- One of two side plates that hold five roller carriers to the hub of a 250 mm wheel; this is the one toward the chair.
- Datum: the wheel's axis, and the carriers' inner face, on which the plate lies.
- Hub: a 42 mm spigot passes through. Five M5 screws come through its flange at 30 mm radius, in line with the carriers.
- Carriers: every 72 degrees, each with two M5 screws 69 mm out and 6.5 mm to either side.
- All screws come from the far side and reach 9 mm past the datum face.
- Between the carriers lie barrel rollers of 30 mm radius, their axes 95 mm out; their middles are 6 mm beyond the datum face.
- One carrier may pass on 2 kN. Volume: 200 a year.

This plate is also the nut for all fifteen screws. It is 8 mm of 6061-T6, which gives M5 threads an engagement of 1.6 diameters and saves fifteen loose nuts a wheel. Two screws share a carrier's 2 kN, 1,000 N each. But the ground pushes toward the wheel's axis, and a carrier's own roller reaches 14 degrees to either side, so the push can pass 69 × sin 14° = 16.7 mm beside the screws' middle. Across their 13 mm this adds 2,000 × 16.7 / 13 = 2,570 N to one of them. Its thread walls see 3,570 / (5 × 8) = 89 MPa, under a third of the alloy's yield strength of 276 MPa.

The outline is a five-pointed star. Its corners reach 76 mm out, under the carriers, with about 4.5 mm of metal outside the screw holes. The sides between are hollowed to about 64 mm, which keeps them 1.5 mm clear of the barrel rollers.

The outline is cut by laser and the threads are drilled and tapped in a jig, because they place the carriers. The centre hole is 42.3 mm, an easy fit on the spigot. Five 14 mm windows lie 47 mm out.

The part in build123d (millimetres):

```python
"""Inner omni plate."""

from math import acos, atan2, cos, degrees, hypot, radians, sin, tan
from build123d import *

BEARINGS = {"6000": (10, 26, 8), "6001": (12, 28, 8), "6004": (20, 42, 12), "6201": (12, 32, 10), "6804": (20, 32, 7)}
HUB_SEAT = BEARINGS["6201"][1] - 0.02  # N7: a turning outer ring is pressed in, its inner ring slides
ROLLER_PAIRS = 5
ROLLER_STEP = 360 / ROLLER_PAIRS
CARRIER_T = 12
CARRIER_SCREWS = [(69, -6.5), (69, 6.5)]
OMNI_HUB = [(42, 14), (76, CARRIER_T), (42, 12)], [(HUB_SEAT, 36), (27, 2)]
INNER_PLATE_T = 8
HUB_SCREW_R = 30
OMNI_WINDOW_D = 14
OMNI_WINDOW_R = 47
CUT = Mode.SUBTRACT


def polar(r, angle):
    return r * cos(radians(angle)), r * sin(radians(angle))


def ring(r, count, start=0):
    return [polar(r, start + 360 * k / count) for k in range(count)]


def spun(point, angle):
    return polar(hypot(*point[:2]), degrees(atan2(point[1], point[0])) + angle) + tuple(point[2:])


def rounded_path(corners, closed):
    """Lines and tangent arcs through (point, radius) corners."""
    stops = []
    for k, (p, r) in enumerate(corners):
        if not r:
            stops.append((p, None, p))
            continue
        a, b = ((corners[(k + step) % len(corners)][0] - p).normalized() for step in (-1, 1))
        half = acos(a.dot(b)) / 2
        stops.append((p + a * (r / tan(half)), p + (a + b).normalized() * (r / sin(half) - r), p + b * (r / tan(half))))
    edges = []
    for k, (start, middle, end) in enumerate(stops):
        if middle is not None:
            edges.append(Edge.make_three_point_arc(start, middle, end))
        onward = stops[(k + 1) % len(stops)][0]
        if (closed or k + 1 < len(stops)) and (onward - end).length > 1e-6:
            edges.append(Edge.make_line(end, onward))
    return Wire(edges)


def outline(points):
    """A sketch from corners (x, y) or (x, y, radius)."""
    if sum(a[0] * b[1] - a[1] * b[0] for a, b in zip(points, points[1:] + points[:1])) < 0:
        points = points[::-1]
    return Face(rounded_path([(Vector(*p[:2]), p[2] if len(p) > 2 else 0) for p in points], True))


def discs(d, points=((0, 0),)):
    return [Pos(*p) * Face(Wire.make_circle(d / 2)) for p in points]


def pad(sketch, z0, z1, plane=Plane.XY, mode=Mode.ADD):
    """Extrudes a sketch between two heights over a plane."""
    faces = [plane.offset(min(z0, z1)) * f for f in (sketch if isinstance(sketch, list) else [sketch])]
    return extrude(faces, amount=abs(z1 - z0), dir=plane.z_dir, mode=mode)


def holes(d, points, z0, z1, plane=Plane.XY):
    pad(discs(d, points), z0, z1, plane, CUT)


OMNI_SCREWS = [spun(p, k * ROLLER_STEP) for k in range(ROLLER_PAIRS) for p in CARRIER_SCREWS]


def star(corner, flat, waist):
    """Five corners under the carriers, and hollow sides under the barrel rollers."""
    return outline([spun(p, k * ROLLER_STEP) for k in range(ROLLER_PAIRS) for p in ((corner, -flat, 3), (corner, flat, 3), (*polar(waist, ROLLER_STEP / 2), 100))])


def omni_plate(t, screw_hole):
    pad(star(76, 11.5, 62.5), 0, t)
    holes(OMNI_HUB[0][0][0] + 0.3, [(0, 0)], 0, t)
    holes(screw_hole, OMNI_SCREWS + ring(HUB_SCREW_R, ROLLER_PAIRS), 0, t)
    holes(OMNI_WINDOW_D, ring(OMNI_WINDOW_R, ROLLER_PAIRS), 0, t)


with BuildPart() as plate:  # tapped M5
    omni_plate(INNER_PLATE_T, 5)

result = plate.part
```
